A round pressure gauge sits in the plastic front of an autoclave, with its bezel against the outside. A bracket behind must pull it tight.

Distances are from the gauge's axis, and depths from the seat of the bezel.

- Gauge: 60 mm case, its back 21 mm deep. Two M4 studs, 22 mm above and below the axis, end 30 mm deep. A 14 mm square for the pipe stands in the middle.
- Front: its back face is 6.5 mm deep and flat from 41.3 mm radius outward; nearer the axis it is hollow. A rib runs across 49.8 mm above the axis.
- The pull must not land on the gauge's case.
- Load: the 0.14 kg gauge, and the push of its copper tube, whose far end rises up to 0.75 mm as the vessel heats.
- Damp air, 5 to 40 °C in the room.
- 2,000 a year.

The bracket bridges the gauge's back and pushes on the front panel while the studs pull the gauge the other way. A U bent from one strip does that. I use 2 mm stainless 304, which needs no coat in damp air.

The legs fix the main sizes. They must land on the flat beyond 41.3 mm radius, so the U is 88 mm over its legs, and each foot bears from 42 to 44 mm. That stays 5.8 mm clear of the rib. The strip is 32 mm wide, which spreads the push on the plastic.

The U is 17.5 mm high. With its feet at 6.5 mm depth, the web lies from 22 to 24 mm deep, 1 mm behind the case. All the pull therefore goes through the feet, but only while the web stays nearly straight. Beside the middle hole 32 - 21 = 11 mm of strip is left, and each stud pulls 21 mm inside its foot, so the web bends for good from 210 x (11 x 2² / 6) / 21 = 73 N a stud. An M4 nut driven tight pulls several times that and lays the web on the case. So each nut must get only a quarter turn after it meets the web, which is 0.18 mm and about 40 N, and the assembly sheet must say so. So light a pull doesn't keep a plain nut from working loose while the tube pushes at every heating, so each nut also needs a drop of threadlocker in its thread. The studs still stand 6 mm out of the web, enough for an M4 nut of 3.2 mm.

A 21 mm hole passes the square, which measures 14 x 1.41 = 19.8 mm across its corners. The studs have 4.5 mm holes.

The model, in build123d:

```python
"""Gauge stirrup. z = 0 is the web's rear face, 24 mm deep from the seat of the bezel; z points to the front and y up."""

from build123d import *

FASCIA_T = 2.5
GAUGE_RING_H = 4
GAUGE_BACK = 22
STIRRUP_W, STIRRUP_SPAN, STIRRUP_T, STIRRUP_STUDS = 32, 88, 2, 44
STIRRUP_H = GAUGE_BACK + STIRRUP_T - FASCIA_T - GAUGE_RING_H


def strip(length, t, *points):
    """Sheet bent at an inner radius t, along x; the (y, z) corners are those of its face on the outside of the first bend, which turns left."""
    with BuildPart() as part:
        with BuildSketch(Plane.YZ):
            with BuildLine():
                corners = [Vector(p) for p in points]
                lefts = [(b - a).cross(c - b).Z > 0 for a, b, c in zip(corners, corners[1:], corners[2:])]
                FilletPolyline(*points, radius=[2 * t if left else t for left in lefts])
                offset(amount=t, side=Side.LEFT)
            make_face()
        extrude(amount=length / 2, both=True)
    return part.part


with BuildPart() as stirrup:
    half = STIRRUP_SPAN / 2
    add(strip(STIRRUP_W, STIRRUP_T, (-half, STIRRUP_H), (-half, 0), (half, 0), (half, STIRRUP_H)))
    Hole(10.5)
    with GridLocations(0, STIRRUP_STUDS, 1, 2):
        Hole(2.25)

result = stirrup.part
```
